5,000 decks a year are needed for a tabletop scissor lift. The deck carries 250 g at its centre and must offer a flat area of at least 110 x 75 mm.

From the deck's centre, x runs along the lift and y across. Upright side plates, 10 mm thick, stand against both long edges at y ±43.5. Each has a slot 82.4 mm long and 10.3 mm high, centred at x 0, and 3.8 mm holes at x ±53, level with the deck's mid-thickness, for 19 mm screws. The plates hang from pivots at x -53 and reach from x -64 to 64.

Two round arm ends slide on the underside, at y 33 to 43 on each side, from x 1 to 44.5. That face must stay smooth there. Pupils will handle the deck, indoors.

Strength hardly matters: 2.5 N in the middle of a 97.5 mm span bends the deck with 61 N mm, under 0.1 MPa. The joints set the thickness. Plywood of 10 mm fits the 10.3 mm slots and gives a 3.5 mm screw enough edge to enter.

The board is 128 x 87 mm, the full length of the side plates and the full width between them, and so exceeds the area asked for. On each long side a tab of 82 mm goes through the plate's slot, with 0.2 mm of play at each end, and ends flush with its outer face. The tabs carry the load.

The screws only keep the plates from sliding off. They enter slits 1.5 mm wide and 9.5 mm deep, open at the edge, so the laser makes them in the same cut and nothing is drilled. The slits at x ±53 also lie clear of the strips on which the arm ends slide.

CAD program (CadQuery, mm):

```python
"""Deck."""

import cadquery as cq

PLY = 10
PLAY = 0.5  # between wooden faces that pass each other
SLIT_W, SLIT_L = 1.5, 9.5  # pilot slit for a screw that enters an edge and only keeps a board on its tab
NICK_R = 0.5  # the nick in an edge at which a board parts from its sheet
ARM_R = 11
BAR_L = 45
INNER_Y = BAR_L / 2
OUTER_Y = INNER_Y + PLY + PLAY
CHEEK_Y = OUTER_Y + PLY + PLAY  # brackets and side plates; four arms of the thickest board leave 1.2 between them
DECK_PITCH, DECK_TAB = 106, 82

end, side = DECK_PITCH / 2 + ARM_R, CHEEK_Y + PLY
tabs = cq.Workplane("XY").rect(DECK_TAB, 2 * side).extrude(PLY)
deck = (
    cq.Workplane("XY")
    .rect(2 * end, 2 * CHEEK_Y)
    .extrude(PLY)
    .union(tabs)
    .rarray(DECK_PITCH, 2 * CHEEK_Y, 2, 2)
    .rect(SLIT_W, 2 * SLIT_L)
    .cutBlind(PLY)
    .pushPoints([(-end, 0), (end, 0), (0, -side), (0, side)])
    .circle(NICK_R)
    .cutBlind(PLY)
)

result = deck
```
